Two of these lock a 150 mm rotary table to its base while work is cut. Each stands on a flat iron pad, 31 mm wide, that reaches out to 101 mm from the table's axis. Heights are from the pad. The table's edge, at 75 mm radius, has a groove from 11 to 15 mm high and 6 mm deep; the block must press on the groove's lower wall. A degree scale on the edge below the groove must not be touched. An M8 bolt with a 14 mm head stands in the pad at 85 mm radius and pulls down with 4.8 kN. With the bolt slackened by a sixth of a turn the table must turn freely. Chips and coolant get everywhere. The product sells 1,500 a year, so 3,000 blocks are needed.

The block is a small bridge: a heel on the pad, a lip in the groove and the bolt between them. The heel bears at 95 to 98 mm radius, so the lip gets (96.5 - 85) / (96.5 - 72) = 47 % of the pull, about 2.3 kN. Between heel and table the underside is 1 mm clear of the pad, so the load goes only to the two ends.

The lip is 3.6 mm thick, to enter a 4 mm groove. At its root, 2.3 kN x 3.9 mm over a width of 26 mm gives about 160 MPa, and about 240 MPa if only the tip bears. C45 carries that.

The lip ends 0.3 mm from the groove's root, which keeps the block from swivelling into the scale; the body stands 1 mm off the table's edge. All steps are open, so it is milled from bar, with an 8.4 mm bolt hole, and then chrome-plated.

The part in OpenSCAD (millimetres):

```openscad
// Clamp block. Drawn about the table's axis, with the heel on z = 0. The lip bears in the table's groove, whose root keeps the block from swivelling onto the scale.

$fn = 360;
eps = 0.01;

GROOVE_R = 69;
GROOVE_Z = 62;
CLEAR_R = 76;
PAD_Z = 51;
CLAMP_R = 85;
BLOCK_R = 98;
BLOCK_W = 26;
BLOCK_TOP = 65.6;
LIP_R = GROOVE_R + 0.3;
HEEL_R = 95;
BLOCK_HOLE = 8.4;
BLOCK_EDGE = 1;

top = BLOCK_TOP - PAD_Z;
lip = GROOVE_Z - PAD_Z;

// The (radius, z) section of the turned piece, with its top edges chamfered.
profile = [
    [LIP_R + BLOCK_EDGE, top], [LIP_R, top - BLOCK_EDGE],
    [LIP_R, lip], [CLEAR_R, lip], [CLEAR_R, 1], [HEEL_R, 1],
    [HEEL_R, 0], [BLOCK_R, 0],
    [BLOCK_R, top - BLOCK_EDGE], [BLOCK_R - BLOCK_EDGE, top]
];

// The flat sides, and the chamfers of the outer corners run on to a point.
module outline() {
    y = BLOCK_W / 2;
    x = sqrt(BLOCK_R * BLOCK_R - y * y) - BLOCK_EDGE;
    a = asin(y / BLOCK_R) - 2 * asin(BLOCK_EDGE / 2 / BLOCK_R);
    rim = BLOCK_R * [cos(a), sin(a)];
    tip = x + y * (rim[0] - x) / (y - rim[1]);
    inner = LIP_R - 10;
    polygon([[inner, -y], [x, -y], [tip, 0], [x, y], [inner, y]]);
}

// The outline as a prism, chamfered around the top.
module sides() {
    hull() {
        translate([0, 0, -eps])
            linear_extrude(top - BLOCK_EDGE + eps)
                outline();
        translate([0, 0, top])
            linear_extrude(eps)
                offset(delta = -BLOCK_EDGE - eps)
                    outline();
    }
}

module block() {
    difference() {
        intersection() {
            rotate([0, 0, -20])
                rotate_extrude(angle = 40)
                    polygon(profile);
            sides();
        }
        translate([CLAMP_R, 0, -eps])
            cylinder(d = BLOCK_HOLE, h = top + 2 * eps);
    }
}

block();
```
